- Guides the cable of a pool robot out of its top cover, so that it does not kink at the hole.
- Cover: 5.6 mm thick, with a round hole of 28 mm. Datum: centre of the hole at the upper face.
- Cable: 13.5 mm over its cover, which ends 2 mm below the datum; an 8 mm lead runs on below. It comes straight up and must leave at 60 degrees from upright, bent to no less than 34 mm radius at its centre line.
- A plug of 27 mm on the cable's end goes through the hole first; this piece follows, already on the cable.
- Under the cover, a cable anchor leaves a round space of 31 mm.
- A separate stop takes the cable's pull; here there is only bending, all day and in every direction.
- Sun, chlorine and salt. 20,000 a year.

Constant bending in sun and chlorine calls for a rubber that stands both, so it is EPDM, moulded round a curved pin and stripped off it.

The body follows the cable through 60 degrees at a radius of 38 mm and thins from 25 to 20.4 mm across, so it grows softer toward its tip. Five ring slots leave 1.4 mm of rubber round the bore and two bridges each. The bridges change sides from slot to slot, which lets the sleeve flex both ways.

A 35 mm flange covers the hole. Below it, a hollow neck ends in a bead of 30.4 mm, which snaps under the 28 mm hole and still fits the anchor's 31 mm. The neck's wall is about 3 mm, and from 2 mm down only the 8 mm lead runs inside, so it can fold inward as it is pushed through. The mould parts in the plane of the bend.

The model, in build123d:

```python
"""Strain relief. It belongs to the cable, and is pushed into the cover after the plug has passed. Its z = 0 is the cover's upper face; it bends toward +x."""

import math
from build123d import *

DRAFT = 1
OUTLET_D = 28
OUTLET_Z = (259.4, 265)
CABLE_D = 13.5
RELIEF_STEM = 4
RELIEF_BEND = 60
RELIEF_R = 38
RELIEF_SLOTS = 5
RELIEF_FLANGE = 35


def tan(degrees):
    return math.tan(math.radians(degrees))


def polar(r, degrees):
    return r * math.cos(math.radians(degrees)), r * math.sin(math.radians(degrees))


def outline(points, r=0):
    """A polygon on XY that faces up, its corners rounded by r."""
    area = sum(a[0] * b[1] - a[1] * b[0] for a, b in zip(points, [*points[1:], points[0]]))
    face = Face(Wire.make_polygon(points if area > 0 else points[::-1]))
    return face.fillet_2d(r, face.vertices()) if r else face


def post(root, way, length, tip, draft=DRAFT):
    """A round boss or core pin, tip across at its free end."""
    plane = Plane(root, z_dir=way)
    return Solid.make_cone(tip / 2 + length * tan(draft), tip / 2, length, plane) if draft else Solid.make_cylinder(tip / 2, length, plane)


def turned(*points):
    """Points (radius, z) revolved about Z."""
    return Solid.revolve(Plane.XZ.location * outline(points), 360, Axis.Z)


def brick(x0, x1, y0, y1, z0, z1):
    return Solid.make_box(abs(x1 - x0), abs(y1 - y0), abs(z1 - z0), Plane((min(x0, x1), min(y0, y1), min(z0, z1))))


def relief_plane(degrees):
    """Square to the strain relief's centre line, so far round its bend."""
    c, s = polar(1, degrees)
    return Plane((RELIEF_R * (1 - c), 0, RELIEF_STEM + RELIEF_R * s), (c, 0, -s), (s, 0, c))


neck, bore = OUTLET_Z[0] - OUTLET_Z[1], CABLE_D / 2
hole, flange = OUTLET_D / 2, RELIEF_FLANGE / 2
with BuildPart() as relief:
    add(turned((bore, 2.5), (hole - 4, 1.5), (hole - 2.9, -1), (hole - 2.6, neck - 3), (hole - 0.5, neck - 3), (hole + 1.2, neck - 0.6), (hole + 1.2, neck), (hole, neck), (hole, 0), (flange, 0), (flange, 1.5), (12.5, 3), (12.5, RELIEF_STEM), (bore, RELIEF_STEM)))
    steps = [RELIEF_BEND * k / 4 for k in range(5)]
    add(Solid.make_loft([Wire.make_circle(12.5 - 2.3 * a / RELIEF_BEND, relief_plane(a)) for a in steps]))
    add(relief_plane(RELIEF_BEND).location * turned((0, 0), (10.2, 0), (10, 8), (9, 9), (0, 9)))
    add(Solid.revolve(Face(Wire.make_circle(bore, relief_plane(0))), RELIEF_BEND, Axis((RELIEF_R, 0, RELIEF_STEM), (0, 1, 0))), mode=Mode.SUBTRACT)
    add(relief_plane(RELIEF_BEND).location * post((0, 0, 0), (0, 0, 1), 10, CABLE_D, 0), mode=Mode.SUBTRACT)
    for k in range(RELIEF_SLOTS):  # slots from alternate sides let it flex
        ring = turned((bore + 1.4, -1.1), (16, -1.6), (16, 1.6), (bore + 1.4, 1.1))
        bridge = brick(-2.5, 2.5, -20, 20, -3, 3) if k % 2 else brick(-20, 20, -2.5, 2.5, -3, 3)
        add(relief_plane(RELIEF_BEND * (k + 0.2) / (RELIEF_SLOTS - 0.6)).location * Compound(ring.cut(bridge).solids()), mode=Mode.SUBTRACT)

result = relief.part
```
